A 4.6 kg floor robot that drives at 0.3 m/s needs a nose piece that gives way by 3 mm, or rocks 1.5 degrees, and reports the knock; 300,000 a year. Positions are from the floor under the axle, x back, z up. The outline has its nose at x -188.5 (R560), corners of R118 and a half width of 163.5; the shell behind lies 6.3 inside it and comes out to full width at x -55. Outside the shell the piece has z 22 to 93.5 to itself. The shell is open in front, ahead of x -76 and below z 80; its deck lies at z 88, and a lid on the deck, up to z 93.5, starts 15.5 inside the outline. The chassis plate lies at z 30.3 to 33, with two 5.5 mm screw heads under it at x -175, y ±18. Springs 15.5 long, 5 in bore and preloaded to 1.4 N stand against x -168 at y ±44, z 38. Light forks with 3.2 mm slots stand at x -171, y ±62, z 37.5 to 44. Panes 1.4 thick cover a camera (70 × 33, centred at z 55) and two sensors (23 × 34, y ±76 to ±99).

The piece must move freely yet be caught in every direction, so I let it clasp the chassis plate. Tongues run below and above the plate; they are set 0.1 mm off it at their roots, and their draft makes that 0.2 to 0.3 mm where they lap it. The lower ones have slots 5.9 mm wide round the screw heads, and the slot ends give exactly 3 mm of travel. The small play round the heads lets the piece rock on one screw.

It is an injection moulding in ABS, which takes knocks and keeps a good surface. The 2.2 mm wall leaves about 4 mm to the shell, more than the travel. It ends at x -65, 10 mm short of the shell's full width. Spigots of about 3.8 mm centre the springs. A thin vane on each side ends at x -172.5, so it reaches the middle of its fork after 1.5 mm. The panes sit in openings, in a band set back by 0.8 mm. Slides form the slots, the lower edge and the fine grooves on top.

The part in CadQuery (millimetres):

```python
"""Bumper."""

import math
import cadquery as cq

DRAFT = 0.6
HALF_WIDTH, NOSE_X, NOSE_R, CORNER_R = 163.5, -188.5, 560, 118
SEAM = 22
DECK = 88
TOP = 93.5
FLOOR = 30.3
FLOOR_TOP = 33
BUMPER_END = -65
BUMPER_TOP = 91.7
BUMPER_TRAVEL = 3
STOP_SCREW = (-175, 18)
BUMPER_SPRING = (44, 38)
BUMPER_SWITCH = (-171, 62)
WINDOW_Z, WINDOW_STEP = 55, 0.8
BUMPER_PAD = -183.5


def out_at(r, angle, about=(0, 0)):
    return about[0] + r * math.cos(math.radians(angle)), about[1] + r * math.sin(math.radians(angle))


def lean(height, draft=DRAFT):
    return abs(height) * math.tan(math.radians(draft))


def plan(inset=0.0, z=0.0):
    """The outline from above, drawn in by the inset."""
    nose, y = NOSE_X + NOSE_R, HALF_WIDTH - CORNER_R
    x = nose - math.sqrt((NOSE_R - CORNER_R) ** 2 - y * y)
    turn = math.degrees(math.asin(y / (NOSE_R - CORNER_R)))
    half = HALF_WIDTH - inset
    mx, my = out_at(CORNER_R - inset, 135 - turn / 2, (x, y))
    ex, ey = out_at(CORNER_R - inset, 180 - turn, (x, y))
    return (
        cq.Workplane("XY", origin=(0, 0, z))
        .moveTo(0, -half)
        .threePointArc((half, 0), (0, half))
        .lineTo(x, half)
        .threePointArc((mx, my), (ex, ey))
        .threePointArc((NOSE_X + inset, 0), (ex, -ey))
        .threePointArc((mx, -my), (x, -half))
        .close()
    )


def plan_prism(inset, z0, z1):
    return plan(inset, z0).extrude(z1 - z0)


def tongue(y, z, width, thickness, end):
    """A flat tongue from the nose back to the end, narrowing by the draft."""
    length = end - NOSE_X
    return (
        cq.Workplane("YZ", origin=(NOSE_X, y, z))
        .rect(width, thickness)
        .workplane(offset=length)
        .rect(width - 2 * lean(length), thickness - 2 * lean(length))
        .loft(ruled=True)
    )


def peg(y, z, d, end):
    return cq.Workplane("YZ", origin=(NOSE_X, y, z)).circle(d / 2).extrude(end - NOSE_X, taper=DRAFT)


def rim_marks():
    """Fine grooves along the top."""
    rim = plan(8.6).val()
    spots = [(rim.positionAt(k / 280), rim.tangentAt(k / 280)) for k in range(280)]
    places = [
        cq.Location(cq.Vector(p.x, p.y, 0), cq.Vector(0, 0, 1), math.degrees(math.atan2(t.y, t.x)))
        for p, t in spots
        if p.x < BUMPER_END - 3
    ]
    return cq.Workplane("XY", origin=(0, 0, BUMPER_TOP - 0.4)).pushPoints(places).rect(1.5, 5).extrude(0.4)


# the hollow, tilted and narrowing towards the nose
x, z = BUMPER_END, BUMPER_TOP - 1.8
back, front = HALF_WIDTH - 2.2, HALF_WIDTH - 2.2 - lean(x + 1 + 200)
sides = (
    cq.Workplane("XY")
    .polyline([(x + 1, -back), (x + 1, back), (-200, front), (-200, -front)])
    .close()
    .extrude(120)
)
room = (
    plan_prism(2.2, SEAM - 3, z)
    .faces(">Z").edges().fillet(3)
    .rotate((x, 0, 55), (x, 1, 55), -DRAFT)
    .intersect(sides)
)

# the shell, open at the top and the back
front_half = cq.Workplane("XY", origin=(-200, 0, 0)).box(x + 200, 400, 100, centered=(False, True, False))
bumper = (
    plan_prism(0, SEAM + 0.5, BUMPER_TOP)
    .faces(">Z").edges().fillet(5)
    .intersect(front_half)
    .cut(room)
    .cut(plan_prism(12, DECK - 1, TOP))
)

# shallow step round the windows
window_step = (
    cq.Workplane("YZ", origin=(-200, 0, WINDOW_Z))
    .rect(206, 40)
    .extrude(50)
    .edges("|X").fillet(6)
    .cut(plan_prism(WINDOW_STEP, -100, 100))
)
bumper = bumper.cut(window_step)

# tongues and spring pegs behind the nose
within = plan_prism(1.2, 0, TOP)
spring_y, spring_z = BUMPER_SPRING
for s in (-1, 1):
    tongues = [
        tongue(s * STOP_SCREW[1], FLOOR - 1.2, 12, 2.2, -169.5),
        tongue(s * 6.5, FLOOR_TOP + 1.15, 7, 2.1, -175),
        tongue(s * BUMPER_SWITCH[1], 41.5, 1.8, 5, BUMPER_SWITCH[0] - BUMPER_TRAVEL / 2),
        peg(s * spring_y, spring_z, 8, BUMPER_PAD),
        peg(s * spring_y, spring_z, 3.9, BUMPER_PAD + 4),
    ]
    bumper = bumper.union(cq.Workplane().newObject([t.intersect(within).val() for t in tongues]))

# screw holes in the pegs
peg_holes = (
    cq.Workplane("ZY", origin=(BUMPER_PAD + 4, 0, 0))
    .pushPoints([(spring_z, -spring_y), (spring_z, spring_y)])
    .circle(1.8 / 2)
    .extrude(5.5, taper=DRAFT)
)

# slots for the stop screws
bumper_slots = (
    cq.Workplane("XY", origin=(STOP_SCREW[0] - BUMPER_TRAVEL / 2, 0, FLOOR - 3))
    .pushPoints([(0, -STOP_SCREW[1]), (0, STOP_SCREW[1])])
    .slot2D(BUMPER_TRAVEL - 0.4 + 5.9, 5.9)
    .extrude(3)
)

camera_window = (
    cq.Workplane("YZ", origin=(-200, 0, WINDOW_Z))
    .rect(70, 33)
    .extrude(40)
    .edges("|X").fillet(5)
)
side_windows = (
    cq.Workplane("YZ", origin=(-200, 0, WINDOW_Z))
    .pushPoints([(-87.5, 0), (87.5, 0)])
    .rect(23, 34)
    .extrude(40)
    .edges("|X").fillet(4)
)

result = (
    bumper
    .cut(peg_holes)
    .cut(bumper_slots)
    .cut(camera_window)
    .cut(side_windows)
    .cut(rim_marks())
)
```
